- Carries the whole weight of an incubator's outer door, about 20 kg or 200 N, at its lower pivot, and about 90 N sideways.
- Datum: the cabinet's front face, and the level on which the pivot's collar rests.
- The pivot's axis is upright, 41 mm in front of the face. Its shank is 11.95 mm thick, its collar 18 mm. It is hollow, and the door's wires enter it from below.
- A cover sheet lies directly on the datum level, with a 19 mm hole for the collar.
- The cabinet's front is 3.5 mm of steel. It has a window 20.6 mm wide, from 5.3 mm below the level to 4.3 mm above, and two 5.5 mm holes 16.5 and 32.5 mm above the level.
- The bracket is put in from inside the cabinet, where no spanner reaches later.
- Room temperature, occasional ethanol. 1,500 a year.

The weight hangs 41 mm in front of the cabinet, so this is a bending job. An angle does it: a 20 mm wide arm passes out through the window, and its foot stands up behind the front, where it bears on the steel.

The worst section is the foot at its lower screw hole. The lever is 41 + 3.5 + 2.5 = 47 mm, so 200 × 47 = 9,400 N mm acts on (20 − 5) × 5²/6 = 62.5 mm³. That is 150 MPa, and the sideways load adds some twist. On bending alone, S355 leaves a factor of 2.4, where S235 would leave 1.6. I take its cold-forming grade, as the 5 mm sheet is bent to an inner radius of 5 mm.

The foot is tapped M5, so the screws go in from the front and need no nuts.

The arm's end has a 12 mm hole, reamed because 0.05 mm of play keeps the pivot upright. The bracket is laser cut, bent and zinc plated.

CAD program (build123d, mm):

```python
"""Lower bracket. y = 0 is the cabinet's front face; z = 0 is the middle of the arm's thickness, 2.5 mm below the level on which the pivot's collar rests."""

from build123d import *

SHEET = 1
POST_T = 2.5
POST_BACK = SHEET + POST_T
PIVOT_Y = -41
PIVOT_D = 12
BRACKET_T = 5
BRACKET_W = 20


def front(x, y, z):
    return Plane((x, y, z), (1, 0, 0), (0, -1, 0)).location


def pierce(places, d, length=16):
    with Locations(*places):
        Cylinder(d / 2, length, mode=Mode.SUBTRACT)


def flange(start, width, t, *legs, r=None):
    """Sheet that runs on along x from start. Each leg is a bend (+ is up, inner radius r, or t by default) and a straight length."""
    r = r or t
    with BuildPart() as strip:
        for angle, length in legs:
            centre = r + t if angle > 0 else -r
            if angle:
                with BuildSketch(Plane(start * Pos(0, 0, t / 2) * Rot(0, 90, 0))):
                    Rectangle(t, width)
                revolve(axis=Axis((0, 0, centre), (0, -angle, 0)).located(start), revolution_arc=abs(angle))
                start = start * Pos(0, 0, centre) * Rot(0, -angle, 0) * Pos(0, 0, -centre)
            if length:
                with Locations(start):
                    Box(length, width, t, align=(Align.MIN, Align.CENTER, Align.MIN))
                start = start * Pos(length, 0)
    return strip.part


def angle_piece(t, reach, foot):
    """It passes out through the cabinet's front; its foot lies behind the front's steel, whose back is at y = POST_BACK."""
    return flange(Location((0, -reach, -t / 2), (0, 0, 90)), BRACKET_W, t, (0, reach + POST_BACK - t), (90, foot - 1.5 * t))


hole = PIVOT_D

with BuildPart() as arm:
    add(angle_piece(BRACKET_T, -PIVOT_Y, 43))
    with Locations((0, PIVOT_Y)):
        Cylinder(BRACKET_W / 2, BRACKET_T)
    pierce([(0, PIVOT_Y)], hole)
    pierce([front(0, POST_BACK, z) for z in (19, 35)], 5)

result = arm.part
```
